Sixty times a year, a motor housing on a mobile machine needs its inner wall, which parts the motor from an engine next door and lets cooling air through. It stands on the deck, 1,547 mm long between its neighbours, and ends level with the roof, 1,035 mm up. A flat lid rests along its top and is held by three M6 screws with weld nuts beneath, 25 mm in from the wall's outer face: one at mid-length and one 500 mm to each side. The air needs at least 450 cm² of passage, high on the wall where the warm air gathers. Three 24 V leads to the engine, 7, 10 and 12 mm thick, share the opening nearest the machine's front. The wall carries only its share of the lid, in heat, damp and vibration.

A plain wall would do, except that the lid needs something to sit on. So the sheet is folded once at the top into a 45 mm flange, which takes the lid's three 6.6 mm holes and stiffens the long upper edge. It is 2.66 mm DC01, laser cut and bent.

Four round holes of 130 mm let the air through: 4 × 133 cm² = 531 cm². They sit 755 mm above the deck, in the upper third, at 300 mm pitch. Between the holes 170 mm of sheet remains, so the wall still carries the lid. Round holes also have no corners from which vibration could start a crack.

On the front hole's bare cut edge, a lead that sags would chafe through. So that hole gets a rubber edge trim for 3 mm sheet, 410 mm long, pressed on before the leads are laid. With a trim 4 mm thick its bore is 122 mm, and 3 × 132.7 + 116.9 − 2.3 cm² for the leads leaves 513 cm² for the air, still above 450.

The model, in FreeCAD:

```python
"""Motor bay wall.

Height is along y, from the ground, so the deck is at y = 1094.94. The outer face is at x = 200.
z runs along the wall from its mid-length, toward the machine's front.
"""

import FreeCAD as App
import Part
from FreeCAD import Vector
from math import cos, radians, sin

SKIN = 2.66
T8 = 7.94
SKIN_BEND = 3  # inside radius of the covers' folds
CLEAR = {4: 4.5, 5: 5.5, 6: 6.6, 8: 9, 10: 11, 12: 13.5, 16: 17.5, 20: 22}  # clearance holes; a hole of the thread's own size is tapped
X = Vector(1, 0, 0)
Y = Vector(0, 1, 0)
FRAME_TOP = 1087
DECK = FRAME_TOP + T8
HOUSE_FAR = 200
HOUSE_SEAM = 2550
HOUSE_REAR = 4100
HOUSE_TOP = 2130


def drill(shape, d, places, way, depth):
    """Holes from places, down against a way."""
    return shape.cut([Part.makeCylinder(d / 2, depth, place, -way) for place in places])


LID_SCREWS = [(HOUSE_FAR - 25, z) for z in (-500, 0, 500)]


def inner_wall(y0, y1):
    """The housing's far wall with its top flange, for one bay."""
    half = (y1 - y0) / 2
    outer = SKIN_BEND + SKIN
    cx, cy = HOUSE_FAR - outer, HOUSE_TOP - outer

    def bend(r, angle):
        return Vector(cx + r * cos(radians(angle)), cy + r * sin(radians(angle)), -half)

    a = Vector(HOUSE_FAR, DECK, -half)
    b = Vector(HOUSE_FAR, cy, -half)
    c = Vector(cx, HOUSE_TOP, -half)
    d = Vector(HOUSE_FAR - 45, HOUSE_TOP, -half)
    e = Vector(HOUSE_FAR - 45, HOUSE_TOP - SKIN, -half)
    f = Vector(cx, HOUSE_TOP - SKIN, -half)
    g = Vector(HOUSE_FAR - SKIN, cy, -half)
    h = Vector(HOUSE_FAR - SKIN, DECK, -half)
    section = Part.Wire([
        Part.LineSegment(a, b).toShape(),
        Part.Arc(b, bend(outer, 45), c).toShape(),
        Part.LineSegment(c, d).toShape(),
        Part.LineSegment(d, e).toShape(),
        Part.LineSegment(e, f).toShape(),
        Part.Arc(f, bend(SKIN_BEND, 45), g).toShape(),
        Part.LineSegment(g, h).toShape(),
        Part.LineSegment(h, a).toShape(),
    ])
    wall = Part.Face(section).extrude(Vector(0, 0, 2 * half))
    return drill(wall, CLEAR[6], [Vector(x, HOUSE_TOP, z) for x, z in LID_SCREWS], Y, SKIN)


def make_motor_bay_wall():
    wall = inner_wall(HOUSE_SEAM, HOUSE_REAR - SKIN)
    return drill(wall, 130, [Vector(HOUSE_FAR, 1850, z) for z in (-450, -150, 150, 450)], X, SKIN)  # cooling air; the hole at z = 450 also passes the leads, and gets a rubber edge trim


result = make_motor_bay_wall()
Part.show(result)
```
